- Job: clamp the open end of a silicone bellows to a pump's cap, watertight, keep its folds in line, and stop the pusher before they close.
- Datum: the cap's inner face, on the axis; distances run into the pump, angles from the x axis.
- Bellows: 35 mm over the folds. Its flange, 44 mm across, ends in a round 3 mm bead, which lies in a recess of the cap 45 mm wide and 2.4 mm deep.
- Squeezing the bead takes up to about 180 N, and the water adds 33 N at 25 kPa.
- Cap: takes three 2.9 mm screws on a 26.5 mm radius, at 30°, 150° and 270°.
- Pusher: face 41 mm across, which comes to 15.6 mm at full stroke and may go 0.8 mm further.
- Housing: 64 mm bore. Ribs 9 mm across on a 28 mm radius, at 90°, 210° and 330°, and a key at 270° that reaches in to 30.4 mm.
- Sea water fills the space round the folds.
- Number: six a year.

The bead is 3 mm thick and its recess 2.4 mm deep, so a flat flange drawn down on the cap squeezes it by 0.6 mm, and the screws cannot overdo it.

There are only three screws, so the ring between them must not lift. I make the tube itself the beam: 37.5 mm bore, 2.4 mm wall, 14.8 mm long. Two gussets tie each 12 mm ear to it. The ears end at a radius of 30.1 mm, just inside the housing's key, and stand between the ribs.

The same tube guides the folds with 1.25 mm all round, and its end stops the pusher 0.8 mm after full stroke. Six 3 mm vents let water in and out as the folds move.

It is printed in PLA, standing on the flange, which gives the clamping face the flatness of the bed. PLA creeps under a lasting load, so the squeeze is to be checked after some months.

CAD program (FreeCAD, mm):

```python
"""Sleeve. Clamps the bellows' bead to the cap, guides its folds, and stops the pusher before they close. z = 0 on the cap, which its ears bear on; the pump lies toward -z."""

import math
import FreeCAD as App
import Part
from FreeCAD import Vector

SLIDE = 0.3
LEAD_IN = 0.5
TAP_CLEAR = 3.3
TAP_GRIP = 3.4
HOUSING_BORE = 64
CAP_KEY_R = 30.4
LEAD = 44
SERVO_TURN, OVERRUN = 180, 0.8  # the pusher has this much to spare at both ends
STROKE = LEAD * SERVO_TURN / 360
BELLOWS_AT = 117
BELLOWS_L = 40
BEAD_D = 3
BEAD_SQUEEZE = 0.6
SLEEVE_BORE, SLEEVE_WALL, SLEEVE_FLANGE, SLEEVE_EAR, SLEEVE_SCREW_R = 37.5, 2.4, 46, 12, 26.5
SLEEVE_GUSSET, SLEEVE_VENT = 2, 3
SEAT_AT = BELLOWS_AT + BELLOWS_L - BEAD_D + BEAD_SQUEEZE  # the cap's inner face


def polar(radius, degrees):
    return radius * math.cos(math.radians(degrees)), radius * math.sin(math.radians(degrees))


SLEEVE_SCREWS = [polar(SLEEVE_SCREW_R, 30 + 120 * k) for k in range(3)]


def turned(*corners):
    """Revolves an outline of (radius, z) about the z axis."""
    points = [Vector(r, 0, z) for r, z in corners]
    outline = Part.Face(Part.makePolygon(points + points[:1]))
    return outline.revolve(Vector(0, 0, 0), Vector(0, 0, 1), 360)


def spoke(width, height, y):
    """A bar from the z axis outward along x, centred on y, its top at z = 0."""
    return Part.makeBox(HOUSING_BORE / 2, width, height, Vector(0, y - width / 2, -height))


length, tube, ear = SEAT_AT - BELLOWS_AT - STROKE - OVERRUN, SLEEVE_BORE / 2 + SLEEVE_WALL, CAP_KEY_R - SLIDE

flange = Part.makeCylinder(SLEEVE_FLANGE / 2, TAP_GRIP, Vector(0, 0, -TAP_GRIP))

# the tube is the beam from ear to ear, and two gussets tie each ear to it
parts = [Part.makeCylinder(tube, length, Vector(0, 0, -length))]
gusset_y = (SLEEVE_EAR - SLEEVE_GUSSET) / 2
for angle in (30, 150, 270):
    for bar in (
        spoke(SLEEVE_EAR, TAP_GRIP, 0),
        spoke(SLEEVE_GUSSET, length, -gusset_y),
        spoke(SLEEVE_GUSSET, length, gusset_y),
    ):
        parts.append(bar.rotated(Vector(0, 0, 0), Vector(0, 0, 1), angle))
sleeve = flange.multiFuse(parts).removeSplitter()

sleeve = sleeve.common(turned(
    (SLEEVE_BORE / 2, 0),
    (ear, 0),
    (ear, -TAP_GRIP - 1),
    (tube + LEAD_IN, -length),
    (SLEEVE_BORE / 2 + LEAD_IN, -length),
    (SLEEVE_BORE / 2, 2 * LEAD_IN - length),
))

holes = [Part.makeCylinder(TAP_CLEAR / 2, TAP_GRIP, Vector(x, y, -TAP_GRIP)) for x, y in SLEEVE_SCREWS]
vent = Part.makeCylinder(SLEEVE_VENT / 2, SLEEVE_FLANGE, Vector(-SLEEVE_FLANGE / 2, 0, -length / 2), Vector(1, 0, 0))
for angle in (0, 60, 120):  # vents, where the tube bends least
    holes.append(vent.rotated(Vector(0, 0, 0), Vector(0, 0, 1), angle))
for hole in holes:
    sleeve = sleeve.cut(hole)

result = sleeve.removeSplitter()
Part.show(result)
```
